One finger has to free a loaded toggle clamp, and this lever does it. It lives inside a channel-shaped handle, 9.88 mm wide inside, and turns on a rivet of 3.9 mm shank. That rivet is the origin; x runs toward the handle's tail.

At rest the lever lies on the handle's floor, an arc of 202 mm radius about (50, -206), which runs up into the side walls with 3 mm inside corners. The handle ends at x = 75, and the finger needs something to pull beyond that.

A link 4 mm thick comes down into the handle and rests on the lever near (13, -5.8) with 140 N when locked. Lifting the lever must push the link back up. That takes 32 degrees, after which the lever should stop against the floor. With dry joints the finger may pull 180 N.

Spatter and damp. 12,000 a year, at low cost.

The lever is a channel of 1.5 mm S355 sheet, blanked, pressed and blackened. At 9.2 mm wide it turns freely in the handle, and the 6.2 mm between its own walls lets the 4 mm link land on its back.

That back follows the handle's floor, so the link's load goes straight into the handle. The tail runs out to x = 92, about 17 mm past the handle, and is rounded for the finger. With the link bearing 13 mm from the rivet and the finger about 85 mm, the leverage is about 6.5.

At the link the channel is about 11.6 mm deep. A dry pull of 180 N some 72 mm further back makes 13 N·m there, about 165 MPa. The weakest place is near x = 40, where the channel is only 6.4 mm deep: the same pull, 45 mm further back, makes 8.1 N·m, about 335 MPa. S355 yields at 355 MPa, so plain structural steel needs no hardening, but only some 6% is in hand and the walls must get no lower there.

Ahead of the rivet only the two side walls go on, as a short nose. It swings down onto the floor's rounded corners at 32 degrees and ends the lift.

CAD program (OpenSCAD, mm):

```openscad
// Release lever. The origin here is the clamp's main pivot; the lever's rivet, the brief's origin, is at E.

$fn = 96;
BOW_FN = 480;  // facets in a full turn about BOW
CORNER_FN = 96;

E = [70, -12];
SHEET = 2;
PIN = 4;
PLAY = 0.1;
BOW = [120, -218];
BOW_R = 200;
LEVER_R = BOW_R + SHEET + 0.13;  // it lies on the coated floor
LEVER_SHEET = 1.5;
LEVER_W = 9.2;
LEVER_CORNER = 3;
LEVER_SIDE = [
    [65, -7, 4.5],
    [78, -7, 10],
    [96, -9.5, 60],
    [146, -10.3, 40],
    [161.5, -15.5, 5],
    [162.5, -25, 0],
    [78, -25, 0],
    [76, -17.5, 1],
    [56, -17.5, 1.5]
];  // inside the handle

function xy(corner) = [corner[0], corner[1]];
function unit(v) = v / norm(v);

// The points of an arc of radius r that rounds corner p between its neighbours a and b.
function rounded(a, p, b, r, steps = 24) =
    r == 0 ? [p] :
    let (
        u = unit(a - p),
        v = unit(b - p),
        half = acos(u * v) / 2,
        inward = unit(u + v),
        centre = p + inward * r / sin(half),
        middle = atan2(-inward[1], -inward[0]),
        sweep = (cross(u, v) < 0 ? 1 : -1) * (180 - 2 * half)
    )
    [for (i = [0 : steps])
        let (t = middle + sweep * (i / steps - 0.5))
        centre + r * [cos(t), sin(t)]];

// A face through corners [x, y, radius].
module outline(corners) {
    n = len(corners);
    polygon([
        for (i = [0 : n - 1])
            each rounded(
                xy(corners[(i + n - 1) % n]),
                xy(corners[i]),
                xy(corners[(i + 1) % n]),
                corners[i][2]
            )
    ]);
}

// The section of a bar with a round-cornered back at this radius.
module bar(radius, width, corner) {
    hull() {
        for (side = [-1, 1])
            translate([radius + corner, side * (width / 2 - corner)])
                circle(r = corner, $fn = CORNER_FN);
        translate([radius + 25, -width / 2])
            square([25, width]);
    }
}

// A channel that runs on an arc about BOW, open away from it.
module bowed_channel() {
    translate(BOW)
        rotate(90 - 17)
            rotate_extrude(angle = 55, $fn = BOW_FN)
                difference() {
                    bar(LEVER_R, LEVER_W, LEVER_CORNER);
                    bar(LEVER_R + LEVER_SHEET, LEVER_W - 2 * LEVER_SHEET, LEVER_CORNER - LEVER_SHEET);
                }
}

module lever() {
    intersection() {
        bowed_channel();
        linear_extrude(height = 20, center = true)
            difference() {
                outline(LEVER_SIDE);
                translate(E)
                    circle(d = PIN + PLAY);
            }
    }
}

lever();
```
